Needed: the last intermediate gear of a toy-sized gearbox, between an 18-tooth pinion and the 32-tooth gear on the wheel's shaft. Both of those are acetal, module 0.5, 20 degrees, and turn on one axis, 11.25 mm from this gear's own.
- It turns on a fixed steel pin, 2 mm across.
- The 18-tooth pinion lies at z 0.8 to 5.2, unshifted; ratio 1.5:1.
- The 32-tooth gear lies at z 5.3 to 7.7, shifted +0.09, 17.2 across its tips; ratio 8:3.
- Along the pin, another gear ends at z 3.1 and the case's wall begins at z 8.1.
- A blocked wheel puts 0.036 N m on it; normal speed is about 500 rpm.
- Greased. Yearly need: 40,000.

Both mates are acetal, so nylon is the better partner, and a moulding gives both sets of teeth in one shot. The ratios call for 27 and 12 teeth.

Twelve teeth would be undercut, and 12 with 32 would sit at 11.0 mm, not 11.25. A shift of +0.45 on the pinion, with the mate's +0.09, cures both.

The wheel is 1.8 wide and stops at z 5.0. Its tips reach in over the 32-tooth gear, so it has to stay below that gear's face at 5.3. The pinion runs on to z 8.0 and covers the mate's full 2.4 width. There the tooth force is 0.036 / 0.003 = 12 N, and with a form factor near 0.35 the root sees 12 / (2.4 × 0.5 × 0.35) = 29 MPa, only while the wheel is blocked.

The bore is 2.15, for free running on the pin, and leaves about 1.5 of wall under the pinion's roots. The gate is sunk 0.3 into the wheel's back, outside the face that meets the next gear on the pin.

CAD program (build123d, mm):

```python
"""Third gear."""

import math
from build123d import *

UP = (Align.CENTER, Align.CENTER, Align.MIN)
SIDES = (-1, 1)
BOX_HALF_T = 9.4
BOX_WALL = 1.3
PIN_D = 2
MODULE, PRESSURE, TOOTH_THINNING = 0.5, 20, 0.05
PINION, CROWN, SECOND, SECOND_PINION, THIRD, THIRD_PINION, OUTPUT = 9, 27, 36, 18, 27, 12, 32
SHIFT = {PINION: 0.4, SECOND: -0.4, THIRD_PINION: 0.45, OUTPUT: 0.09}
ADDENDUM, DEDENDUM = {PINION: 0.9, SECOND: 1.2, SECOND_PINION: 1.1, THIRD: 1.1, THIRD_PINION: 0.95, OUTPUT: 1.15}, 1.35
THIRD_Z, THIRD_T = 3.2, 1.8
END_PLAY = 0.1
RUN_PLAY = 0.15  # on the diameter, in every running bore
GATE_R, GATE_DIMPLE = {CROWN: 4.6, SECOND: 6, THIRD: 4.6}, (2.2, 0.3)  # the gates lie sunk, and clear of the thrust faces


def polar(r, degrees):
    return r * math.cos(math.radians(degrees)), r * math.sin(math.radians(degrees))


def involute(angle):
    return math.tan(angle) - angle


def half_tooth(teeth):
    """Half a tooth's angle at the base circle, in radians."""
    pressure = math.radians(PRESSURE)
    return (math.pi / 2 + 2 * SHIFT.get(teeth, 0) * math.tan(pressure) - TOOTH_THINNING / MODULE) / teeth + involute(pressure)


def gear_outline(teeth, phase=0):
    """An involute spur gear with a tooth on +x, turned by phase tooth pitches."""
    pitch_r, shift = MODULE * teeth / 2, MODULE * SHIFT.get(teeth, 0)
    base_r = pitch_r * math.cos(math.radians(PRESSURE))
    tip_r = pitch_r + shift + MODULE * ADDENDUM[teeth]
    root_r = pitch_r + shift - DEDENDUM * MODULE
    start_r = max(base_r, root_r)
    flank = [(r, math.degrees(half_tooth(teeth) - involute(math.acos(base_r / r)))) for r in (start_r, (2 * start_r + tip_r) / 3, tip_r)]
    step = 360 / teeth
    with BuildSketch() as outline:
        with BuildLine():
            for k in range(teeth):
                middle = (k + phase) * step
                for side in SIDES:
                    ThreePointArc(*[polar(r, middle + side * half) for r, half in flank])
                    if root_r < start_r:
                        Line(*[polar(r, middle + side * flank[0][1]) for r in (root_r, start_r)])
                Line(*[polar(tip_r, middle + side * flank[-1][1]) for side in SIDES])
                Line(polar(root_r, middle + flank[0][1]), polar(root_r, middle + step - flank[0][1]))
        make_face()
    return outline.sketch


def gate_dimple(teeth, back):
    d, depth = GATE_DIMPLE
    with BuildPart() as dimple:
        with Locations((0, GATE_R[teeth], back)):
            Cone(d / 2 + depth, d / 2, depth, align=UP)
    return dimple.part


with BuildPart() as gear:
    extrude(Pos(0, 0, THIRD_Z) * gear_outline(THIRD, 0.5), THIRD_T)
    extrude(Pos(0, 0, THIRD_Z + THIRD_T) * gear_outline(THIRD_PINION), BOX_HALF_T - BOX_WALL - END_PLAY - THIRD_Z - THIRD_T)
    Hole((PIN_D + RUN_PLAY) / 2)
    add(gate_dimple(THIRD, THIRD_Z), mode=Mode.SUBTRACT)

result = gear.part
```
